When a pool robot's pump stops, debris must not fall back out of the basket's floor inlet. This non-return piece lies on a horizontal rim with an opening 120 × 19 mm, and lifts as about 8 m³/h rises through it. Taking the centre of the opening as origin, with u along its length and v across it, two round spigots, 5.4 mm in diameter and 1.2 mm high, stand at u ±35, v -15.9; 9 mm washers clamp the piece there. The rim reaches 2.2 mm beyond the opening all round. It works in chlorinated water at 5 to 40 °C, among sand and leaves, and must open at a pressure of some 100 Pa. Production needs 40,000 a year.

The piece must bend thousands of times and settle on a gritty rim, so it is its own hinge: a sheet of silicone 1.5 mm thick, cut on a steel-rule die. Silicone stays soft in cold chlorinated water.

It measures 125 × 32.6 mm. That covers the opening by about 2.5 mm at the ends and 2.4 mm along the free edge, and leaves a strip for the fixings behind. From the washers to the free edge is 23 mm. With a modulus near 2 MPa, 100 Pa bends such a strip by about 6 mm, so it opens readily.

Two 5.4 mm holes fit the spigots. As these are 1.2 mm high, the washers squeeze the sheet by 0.3 mm, or 20%, however hard the screws are tightened. Corners of 2 mm radius keep tears from starting.

The part in OpenSCAD (millimetres):

```openscad
// Inlet flap. x and y run as u and v, but the opening's centre is at NECK_AT, (-61, -73.6); the face on the rim is at z = 0.

$fn = 96;

NOZZLE_AT = [-61, -71];
NECK_AT = [NOZZLE_AT[0], -73.6];
FLAP = 1.5;
FLAP_SPIGOT = [5.4, 1.2];  // a flap's washer seats on it, and squeezes the flap 20%
FLAP_SCREWS = [for (way = [1, -1]) [NOZZLE_AT[0] + way * 35, -89.5]];
INLET_FLAP = [125, 32.6];
CORNER = 2;
eps = 0.01;

module centred(centre, size, r) {
    translate(centre)
        offset(r = r)
            square([size[0] - 2 * r, size[1] - 2 * r], center = true);
}

difference() {
    linear_extrude(height = FLAP)
        centred([NECK_AT[0], -78], INLET_FLAP, CORNER);
    for (at = FLAP_SCREWS)
        translate([at[0], at[1], -eps])
            cylinder(d = FLAP_SPIGOT[0], h = FLAP + 2 * eps);
}
```
